A piston pushes this piece between the tails of two gripper jaws to close them. Distances run rearward from the line of the jaw pivots.

- Tails: hardened rounds of 2 mm radius. Their centres lie 3.19 mm off the axis at 8.14 mm with the jaws open, and 4.67 mm off at 7.97 mm when shut.
- Travel between those two positions: 3.49 mm forward.
- It enters from the front, through a slot 6.53 mm wide that ends at 13.6 mm, and must not turn in it.
- Behind the slot a 5 H7 bore, to 21.7 mm, guides it and so centres the jaws. The bore's mouth is countersunk to 6 mm across, 0.3 mm deep.
- Piston: front face at 25.2 mm with the jaws open; a hole 4.0 mm across and 5.2 mm deep, countersunk to 5.2 mm.
- Thrust: up to 90 N, 4 times a second, greased once for life.
- Yearly need: 2,000.

The travel fixes the ramps. Each tail moves 1.48 mm outward and 0.17 mm forward while the wedge advances 3.49 mm, so tan a = 1.48 / (3.49 − 0.17) and a is 24°.

Flat ramps touch the tails along a line, where a cone would touch at a point. The tip is 2.1 mm wide, and contact runs from 0.8 to 4.1 mm behind it, on a head whose full diameter is 4.5 mm long.

Bearing steel 100Cr6 takes the wear. The piece is turned, the ramps and flats are milled, and after hardening the rod and ramps are ground.

Two flats, 6.3 mm apart, keep the head from turning in the slot, and its conical back leads them in. The rod is 4.98 mm across, which leaves 0.02 mm in the smallest 5 H7 bore. Its 4.04 mm stem is knurled and pressed into the piston. The stem is 5.2 mm long, so its end bears on the floor of the hole and carries the thrust.

The part in CadQuery (millimetres):

```python
"""Wedge. Its tip is the origin, and Y runs rearward.

The constants that end in _Y count from a line 3 mm ahead of the jaw pivots.
"""

from math import cos, radians, sin, tan
import cadquery as cq

LEAD_IN = 0.3
FLOOR_Y = 35
JAW_OPEN = 9.25
PIVOT_X, PIVOT_Y = 3, 3  # pivot of the right jaw
TAIL_X, TAIL_Y, TAIL_R = 4.5, 11, 2  # the round that rides on the wedge
GUIDE_D = 5
WEDGE_ANGLE, WEDGE_Y = 24, 11.2  # each ramp to the axis, and the tip's place at rest
WEDGE_D, WEDGE_L, WEDGE_T = 8, 4.5, 6.3
WEDGE_BACK_ANGLE, ROD_R = 30, 0.5  # the head's conical back leads its flats into the slot
ROD_D = GUIDE_D - 0.02  # ground running fit, which centres both jaws
STEM_HOLE_D, STEM_L, STEM_LEAD = 4, 5.2, 0.8  # the stem's end bears on the floor of its seat
STEM_D = STEM_HOLE_D + 0.04  # knurled press fit
LAND_L = 1.5
NOSE_L = 0.8
GROOVE_W = 3
GROOVE_Y = FLOOR_Y - LAND_L - GROOVE_W
PISTON_Y = GROOVE_Y - LAND_L
NOSE_Y = PISTON_Y - NOSE_L


def on_jaw(x, y, angle=JAW_OPEN):
    """Where a point of the right jaw lies when that jaw is opened by the angle."""
    u, v, a = x - PIVOT_X, y - PIVOT_Y, radians(angle)
    return PIVOT_X + u * cos(a) - v * sin(a), PIVOT_Y + u * sin(a) + v * cos(a)


def wedge_apex(angle):
    """The y at which the ramps would meet, when they touch the tails of jaws opened by the angle."""
    x, y = on_jaw(TAIL_X, TAIL_Y, angle)
    return y - (x * cos(radians(WEDGE_ANGLE)) - TAIL_R) / sin(radians(WEDGE_ANGLE))


RAMP = tan(radians(WEDGE_ANGLE))
ROD_FROM, ROD_TO = WEDGE_L + (WEDGE_D - ROD_D) / 2 * tan(radians(WEDGE_BACK_ANGLE)), NOSE_Y - WEDGE_Y  # from the wedge's tip
WEDGE_TIP_W = 2 * RAMP * (WEDGE_Y - wedge_apex(JAW_OPEN))

end = ROD_TO + STEM_L
wedge = (
    cq.Workplane("XY")
    .polyline([
        (0, 0), (WEDGE_D / 2, 0), (WEDGE_D / 2, WEDGE_L), (ROD_D / 2, ROD_FROM), (ROD_D / 2, ROD_TO),
        (STEM_D / 2, ROD_TO + (ROD_D - STEM_D) / 2), (STEM_D / 2, end - STEM_LEAD), (STEM_D / 2 - LEAD_IN, end),
        (0, end),
    ])
    .close()
    .revolve(360, (0, 0, 0), (0, 1, 0))
    .edges("%CIRCLE")
    .edges(cq.selectors.NearestToPointSelector((0, ROD_FROM, 0)))
    .fillet(ROD_R)
)

# Two ramps, and two flats that keep it from turning in the slot
tip, base = WEDGE_TIP_W / 2, WEDGE_TIP_W / 2 + RAMP * end
ramps = (
    cq.Workplane("XY")
    .polyline([(-tip, 0), (tip, 0), (base, end), (-base, end)])
    .close()
    .extrude(WEDGE_T / 2, both=True)
)

result = wedge.intersect(ramps)
```
